Slurry leaves the pump inside the dry hull and must reach the hose connection behind the stern in a straight run. If this pipe wears through, the hull floods.

Take the end of the pump's outlet as datum. The outlet is 73 mm outside, and a clamp coupling for 73 mm joins the two with a 4 mm gap. At 894.4 mm a 5 mm thick flange with a 73.3 mm bore is to sit on the pipe. At 909.4 mm the hose adapter begins, also bored 73.3, and it should overlap the pipe by 8 mm.

Flow is 80 m³/h of sandy sludge with stones up to 50 mm. Pressure inside reaches about 2.5 bar. The stern end stands in open water. 40 a year.

The outside diameter and both ends are given. From 4 mm to 917.4 mm behind the pump's outlet makes 913.4 mm, sawn square from stock pipe.

Pressure asks almost nothing: 0.25 MPa on a 63 mm bore with a 5 mm wall is 1.6 MPa of hoop stress. Sand sets the wall. The flow runs at 7.1 m/s, so I take 5 mm, and with half of it worn away the stress is still only 3.4 MPa. A thicker wall would narrow the way for stones and speed up the flow; 63 mm leaves 13 mm beside the largest.

How long 5 mm lasts in this sand I don't know, and the pipe gives no warning before it lets water into the hull. So its wall must be gauged from outside with ultrasound, above all along the bottom and just behind the coupling: first after 50 hours of pumping, then as often as the loss found demands. At 2.5 mm the pipe is replaced.

I choose 316 stainless because no paint would last inside and the outer end stands in water. Flange and adapter are welded on, and the whole is then passivated.

CAD program (build123d, mm):

```python
"""Discharge pipe. z = 0 is its front end, 4 mm behind the end of the pump's outlet; z runs towards the stern."""

from build123d import *

HULL_L = 1170
SQUEEZE = 0.8  # fitted share of a flat gasket's thickness
PIPE_D = 73
WEAR_WALL = 5  # of the pipes that pass through the hull
OUTLET_Y = 290
PIPE_GAP = 4
STERN_PAD = (140, 120, 12, 5)  # diameter, bolt circle, thickness, flange thickness; a socket passes the cam lock
STERN_GASKET_T = 3
CAMLOCK_LAP = 8
CAMLOCK_GAP = 10
STERN_FLANGE_Y = HULL_L + STERN_PAD[2] + STERN_GASKET_T * SQUEEZE
CAMLOCK_Y = STERN_FLANGE_Y + STERN_PAD[3] + CAMLOCK_GAP
DISCHARGE_L = CAMLOCK_Y + CAMLOCK_LAP - OUTLET_Y - PIPE_GAP
UP = (Align.CENTER, Align.CENTER, Align.MIN)
diameter = PIPE_D
wall = WEAR_WALL
length = DISCHARGE_L

with BuildPart() as sawn:
    Cylinder(diameter / 2, length, align=UP)
    Hole(diameter / 2 - wall)

result = sawn.part
```
